- Closes a port through which a fire monitor's cast aluminium head is flushed of grit.
- Datum: the port's axis, at the face of its 72 mm boss.
- Port: a 24 mm hole that opens to a 28 mm bore, 7 deep. Round its mouth is a recess 36 across and 2.3 deep, with an O-ring of 28 × 3.
- The boss has four M5 threads, 11 deep, on a 56 mm circle. The screws are 16 long.
- Pressure: 12 bar inside.
- Dirty water within, spray and heat outside. Dealers take it off with hand tools.
- 100 a year.

Water presses on at most the recess's area: π/4 × 36² × 1.2 MPa = 1.2 kN, about 305 N for each M5 screw. A flat flange over the O-ring is enough.

I turn it from 6061, the same metal family as the head, so the two don't corrode each other. The flange is 72 across, to match the boss, and 7 thick. If those 7 mm carried 12 bar over the whole screw circle, the stress would be 1.24 × 1.2 × (28 / 7)² = 24 MPa. The 16 mm screws keep 9 mm in the casting.

A plug 27.9 across and 6 long enters the bore. It centres the cover, holds the O-ring from inside while the screws go in, and stops 1 mm short of the bore's floor so that the flange seats first. Four 5.5 mm holes complete it.

CAD program (CadQuery, mm):

```python
"""Head cover. It shuts the port through which the head is flushed."""

import cadquery as cq

CLEAR = {3: 3.4, 4: 4.5, 5: 5.5, 6: 6.6, 8: 9, 10: 11, 12: 13.5}  # ISO 273 medium
HEAD_COVER = (72, 7)
HEAD_COVER_PILOT = (28, 6)
HEAD_COVER_SCREWS = 56

diameter, thickness = HEAD_COVER
pilot, depth = HEAD_COVER_PILOT

spigot = (
    cq.Workplane("XY")
    .workplane(offset=-depth)
    .circle((pilot - 0.1) / 2)
    .extrude(depth)
    .faces("<Z")
    .edges()
    .chamfer(1)
)

cover = (
    cq.Workplane("XY")
    .circle(diameter / 2)
    .extrude(thickness)
    .edges("%CIRCLE")
    .chamfer(1)
    .union(spigot)
    .faces(">Z")
    .workplane(origin=(0, 0, 0))
    .polarArray(HEAD_COVER_SCREWS / 2, 45, 360, 4)
    .hole(CLEAR[5])
)

result = cover
```
